In the pump of an electric hydraulic rebar bender, this part shuts the outer end of a plunger's bore against 380 bar, 250 times a second, and backs the plunger's return spring. Counted outward from the pump shaft's axis, the 6 mm bore ends at 23.9 mm, in the 118° floor of a 7 mm hole that is threaded M8×1 from 25.7 mm to the lug's face at 34 mm, where the pump case closes round it; at the end of its stroke the hollow plunger's rim stands at 21.5 mm and the floor of its 4.4 mm pocket at 12.5 mm. The spring, 4.1 mm outside and of 0.6 mm wire, stands in that pocket, and as a stroke delivers only 45 mm³, little room for air may remain; 12,000 are needed a year, fitted with hand tools.

Oil at 380 bar pushes outward on the 6 mm bore with 38 × 28.3 = 1,075 N. An M8×1 thread takes this, on a plug turned from C45 bar.

The sealing cone has 90°. It is steeper than the hole's 118° floor, so it touches only the sharp edge of the bore, and the tightening force closes a narrow line without a separate seal.

A pin of 2.6 × 10.5 mm runs down inside the spring, whose coils leave 2.9 mm. It fills about 55 mm³, more than the 45 mm³ of one stroke. Air in that room would only be squeezed and expand again, instead of leaving. The pin ends 13.2 mm from the axis, 0.7 mm short of the pocket's floor when the plunger is fully out.

The outer end lies at 33.7 mm, just under the lug's face. It therefore has no head, but a 4 mm hexagon socket, 2.8 mm deep. Pin, cone and thread are turned in one chucking, which keeps the cone true to the thread.

CAD program (OpenSCAD, mm):

```openscad
// Plunger plug. M8 x 1; its cone seals on the edge of the plunger bore.
// z counts outward from the face that backs the spring, 23.7 mm from the pump shaft's axis.

$fn = 96;
eps = 0.01;

PLUNGER_D = 6;
PLUG_L = 10;
PLUG_NOSE = 2;
PLUG_PIN = [2.6, 10.5];  // fills the spring, so that the plunger can drive air out
PLUG_PROFILE = [
    [PLUG_PIN[0] / 2 - 0.4, -PLUG_PIN[1]],
    [PLUG_PIN[0] / 2, 1 - PLUG_PIN[1]],
    [PLUG_PIN[0] / 2, 0],
    [PLUNGER_D / 2 - 0.2, 0],
    [3.35, 0.55],
    [3.35, PLUG_NOSE - 0.3],
    [4, PLUG_NOSE + 0.3],
    [4, PLUG_L - 0.5],
    [3.4, PLUG_L]
];
PLUG_SOCKET = [4, 2.8];

// Revolves the half section between a turned profile (r, z) and the axis.
module turn_z(profile) {
    rotate_extrude()
        polygon(concat(
            [[0, profile[0][1]]],
            profile,
            [[0, profile[len(profile) - 1][1]]]
        ));
}

// A hole down from the origin that ends in a 118 degree point.
module drill(d, depth) {
    rotate_extrude()
        polygon([[0, eps], [0, -depth - 0.3 * d], [d / 2, -depth], [d / 2, eps]]);
}

// A hexagon of that key size.
module hexagon(key, height) {
    cylinder(h = height, r = key / sqrt(3), $fn = 6);
}

// A broached hexagon under the face at z, in its pilot hole.
module key_socket(z, key, depth) {
    translate([0, 0, z])
        drill(key + 0.1, depth + 0.5);
    translate([0, 0, z - depth])
        hexagon(key, depth + eps);
}

difference() {
    turn_z(PLUG_PROFILE);
    key_socket(PLUG_L, PLUG_SOCKET[0], PLUG_SOCKET[1]);
}
```
